Needed: a lid for the belt drive on the right flank of a welding robot's forearm, 4,000 a year. It comes off for belt changes.
- Datum: wrist pivot and the plane on which the lid's rim rests; x forward, z up.
- Rim outline: radius 55 about the pivot, then straight lines with rounded corners at (−52, 50) R70, (−205, 98) R300, (−385, 111) R48, (−391, 6) R15, (−325, 2) R30, (−290, 16) R60, (−66, −27.5) R30.
- A soft rubber seal, 1 mm thick and squeezed to 0.8 mm, lies under the rim.
- M4 cap screws, 10 mm long, at (−33, 47), (−132, 69), (−228, 92.5), (−335, 101), (−382.5, 48), (−345, 9), (−240, 12), (−165, −3), (−90, −17.5).
- Pulleys stand up to 13.2 mm out from the rim plane.
- The belt runs 5.2 to 11.2 mm out from that plane. Its back goes round the pivot at radius 33.3 and round the motor's axis, at (−331.4, 67), at radius 8.4.
- The forearm passes between fixture posts: stay within 30 mm of the rim plane, with no screw heads standing proud.
- Hot spatter and knocks from parts.

Spatter rules out a thin plastic lid, and 4,000 a year pays for a pressure die. So the cover is A380 with a 2.5 mm wall, painted.

It is 17 mm high. Inside that leaves 14.5 mm, 1.3 mm more than the pulleys need, and outside it stays well within the 30 mm allowed. The sides lean in by 4° so that the casting leaves the die, and the outer edge is rounded by 8 mm so that it slides off a post instead of catching.

At each of the nine screws the wall, 2.2 mm thick there, turns inward to form a notch, open to the outside, with a 3 mm floor level with the rim. The screw heads end 7 mm up, deep below the top, and a short M4 × 10 is long enough. The holes are cast with draft, 4.5 mm at their narrow end. Between the screws the soft seal takes up the rim's unevenness, so the cover needs no machining.

Round the pivot, though, some 330 mm of rim has no screw and reaches 110 mm past the nearest two. A casting can warp by 0.3 mm there, more than the 0.2 mm by which the brief's seal is squeezed, and that seal would leave a gap. Its designer is therefore asked for closed-cell sponge rubber, 1.5 mm thick and squeezed to the same 0.8 mm. Where the rim stands 0.3 mm too high, the sponge is still squeezed by 0.4 mm. The screws would crush sponge flatter than 0.8 mm, so the cover has a cast foot round each screw hole, 7 mm across and 0.8 mm high, which stands on the forearm through a 7.5 mm hole in the seal.

A notch at the brief's (−90, −17.5) would come within 0.8 mm of the belt, whose free run of over 330 mm flutters by more than that, so the belt would rub. The cover has this screw at (−120, −12) instead, which leaves 3.5 mm. The designers of the forearm and the seal are asked to move their holes for it to the same place. The cover on the left flank takes the same seal, so its designer is asked for the same feet and the same move, and the forearm's designer for the move on that side too.

The model is in build123d, with the feet and the moved screw.

```python
"""Right cover. It stands on its feet, with its rim on z = 0: x is forward, y is up (the brief's z) and z points out from the forearm."""

import math
from functools import cache
from build123d import *

def top(z, x=0, y=0):
    return Plane((x, y, z), (1, 0, 0), (0, 0, 1))


def flip(points):
    """The same points, seen from the mating face."""
    return [(u, -v) for u, v in points]


def bends(*points):
    """The circles that round the corners (x, y, r) of a line; its first and last points only give the way."""
    circles = []
    for a, (x, y, r), b in zip(points, points[1:-1], points[2:]):
        u, v = (Vector(*p[:2]).sub(Vector(x, y)).normalized() for p in (a, b))
        centre = Vector(x, y) + (u + v) * (r / abs(u.cross(v).Z))
        circles.append((centre.X, centre.Y, math.copysign(r, v.cross(u).Z)))
    return circles


def mirrored(circles):
    """The same contour, seen from behind."""
    return [(u, -v, r) for u, v, r in circles[::-1]]


def contour(circles, inset=0):
    """The face inside a band laid anticlockwise round circles (x, y, r); a negative r is a hollow."""
    circles = [(Vector(x, y), r - inset) for x, y, r in circles]
    normals = [math.atan2((b - a).Y, (b - a).X) - math.acos((ra - rb) / (b - a).length) for (a, ra), (b, rb) in zip(circles, circles[1:] + circles[:1])]
    on = lambda k, angle: circles[k][0] + Vector(math.cos(angle), math.sin(angle)) * circles[k][1]
    edges = []
    for k, (_, r) in enumerate(circles):
        a, b = normals[k - 1], normals[k]
        turn = (b - a) % math.tau if r > 0 else -((a - b) % math.tau)
        edges += [Edge.make_three_point_arc(on(k, a), on(k, a + turn / 2), on(k, b)), Edge.make_line(on(k, b), on((k + 1) % len(circles), b))]
    return Face(Wire(edges))


def pad(circles, plane, height, taper=2, edge=0, inset=0):
    """A contour raised from a plane with draft, its far edge rounded."""
    with BuildPart() as raised:
        extrude(contour(circles, inset), amount=height, dir=(0, 0, 1))
        if taper:
            draft(raised.faces().sort_by(Axis.Z)[1:-1], Plane.XY, taper)
        if edge:
            fillet(raised.faces().sort_by(Axis.Z)[-1].edges(), edge)
    return plane * raised.solid()


def boss(plane, d, height, taper=0, edge=0):
    """A round boss on a plane, with draft, its far edge rounded."""
    tip = d / 2 - height * math.tan(math.radians(taper))
    solid = Solid.make_cone(d / 2, tip, height) if taper else Solid.make_cylinder(d / 2, height)
    return plane * (solid.fillet(edge, [solid.edges().sort_by(Axis.Z)[-1]]) if edge else solid)


def remove(*solids):
    add(list(solids), mode=Mode.SUBTRACT)


COVER_HEIGHT, COVER_WALL, COVER_EDGE = 17, 2.5, 8
ARM_OUTLINE = [(0, 0, 55), *bends((-5, 54), (-52, 50, 70), (-205, 98, 300), (-385, 111, 48), (-391, 6, 15), (-325, 2, 30), (-290, 16, 60), (-66, -27.5, 30), (-34, -44))]
COVER_HOLES = [(-33, 47), (-132, 69), (-228, 92.5), (-335, 101), (-382.5, 48), (-345, 9), (-240, 12), (-165, -3), (-120, -12)]
COVER_FOOT_D, COVER_FOOT_HEIGHT = 7, 0.8  # the feet stand on the forearm, so that the screws can't crush the sponge seal


@cache
def cover_shapes(side):
    """Outside and inside of a belt cover, its rim on z = 0; side is 1 on the right and -1 on the left."""
    outline, holes = (ARM_OUTLINE, COVER_HOLES) if side > 0 else (mirrored(ARM_OUTLINE), flip(COVER_HOLES))
    beyond = contour(outline, -4).outer_wire()
    notches = [[(u, v, 4.5), (p.X, p.Y, 5.5)] for u, v in holes for p in beyond.closest_points((u, v, 0))[:1]]
    with BuildPart() as outside:
        add(pad(outline, Plane.XY, COVER_HEIGHT, 4, COVER_EDGE))
        remove(*(pad(notch, top(3), COVER_HEIGHT, -3) for notch in notches))
        add([boss(top(-COVER_FOOT_HEIGHT, u, v), COVER_FOOT_D, COVER_FOOT_HEIGHT + 1, -3) for u, v in holes])  # rooted 1 mm deep in the floor
        remove(*(boss(top(-COVER_FOOT_HEIGHT, u, v), 4.5, COVER_FOOT_HEIGHT + 3, -3) for u, v in holes))
    with BuildPart() as inside:
        add(pad(outline, Plane.XY, COVER_HEIGHT - COVER_WALL, 4, COVER_EDGE - COVER_WALL, COVER_WALL))
        remove(*(pad(notch, Plane.XY, COVER_HEIGHT, -3, inset=-2) for notch in notches))
    return outside.part, inside.part


side = 1

with BuildPart() as cover:
    add(cover_shapes(side)[0])
    remove(cover_shapes(side)[1])

result = cover.part
```
